Background: each end of a pallet carrier's steel deck is closed by a thin wrap-round cover, and needs an upright edge to hold it. Heights are from the deck's top, widths from its middle.

Requirements:
- Stand on the deck's end edge, in front of the side beams, which stop 4 mm short of that edge.
- Hold the 2 mm cover flat against the outer face by M4 screws at 0, 92 and 380 either side, 15 high. Nobody can reach behind to hold a nut.
- The cover's sides turn back 398 from the middle, with an inside bend radius of 2.
- The cover ends 35.5 high and the next housing starts at 36.5; the seam must not look into the machine.
- Take knocks on the cover, but no working load.
- 240 a year.

This is a flat strip that has to hold threads, so I cut it by laser from 4 mm S235 and weld it to the deck. The 4 mm fills the step in front of the side beams and brings its face flush with the deck's edge, where the cover lies.

Five holes are drilled and tapped M4 in a jig. An M4 x 6 screw passes 2 mm of cover and uses the full 4 mm of thread, so no loose nuts are needed.

It is 46 high. That carries it about 10 past the seam between cover and housing, and closes the 1 mm gap from behind. It is 788 long and so ends 394 from the middle, which leaves 4 mm at each side for the cover's bend.

CAD program (build123d, mm):

```python
"""End sill. z = 0 is the floor, 409 below the deck's top; x = 0 is the deck's middle, and the cover lies on the -y face."""

from build123d import *

UP = (0, 0, 1)
RIGHT = (1, 0, 0)
REAR = (0, 1, 0)
FRONT = (0, -1, 0)
CUT = Mode.SUBTRACT


def at(point, way=UP):
    """A place whose z points along way: out of a hole, or toward a screw's head."""
    return Location(Plane(point, x_dir=REAR if way[0] else RIGHT, z_dir=way))


END = 750
SIDE = 400
COVER_T = 2
DECK_Z, DECK_T = 405, 4
DECK_TOP = DECK_Z + DECK_T
DECK_X, DECK_Y = SIDE - COVER_T, END - COVER_T
SILL_T = 4
SIDE_BEAM_Y = DECK_Y - SILL_T
HOUSING_Z = 445
FASCIA_SCREWS = [at((x, -END, 424), FRONT) for x in (-380, -92, 0, 92, 380)]


def block(x0, x1, y0, y1, z0, z1, mode=Mode.ADD):
    with Locations(((x0 + x1) / 2, (y0 + y1) / 2, (z0 + z1) / 2)):
        Box(abs(x1 - x0), abs(y1 - y0), abs(z1 - z0), mode=mode)


def drill(d, depth, places):
    """Holes that run in from each place."""
    with Locations(*places):
        Cylinder(d / 2, depth, align=(Align.CENTER, Align.CENTER, Align.MAX), mode=CUT)


with BuildPart() as sill:
    block(SILL_T - DECK_X, DECK_X - SILL_T, -DECK_Y, -SIDE_BEAM_Y, DECK_TOP, HOUSING_Z + 10)
    drill(4, 10, FASCIA_SCREWS)

result = sill.part
```
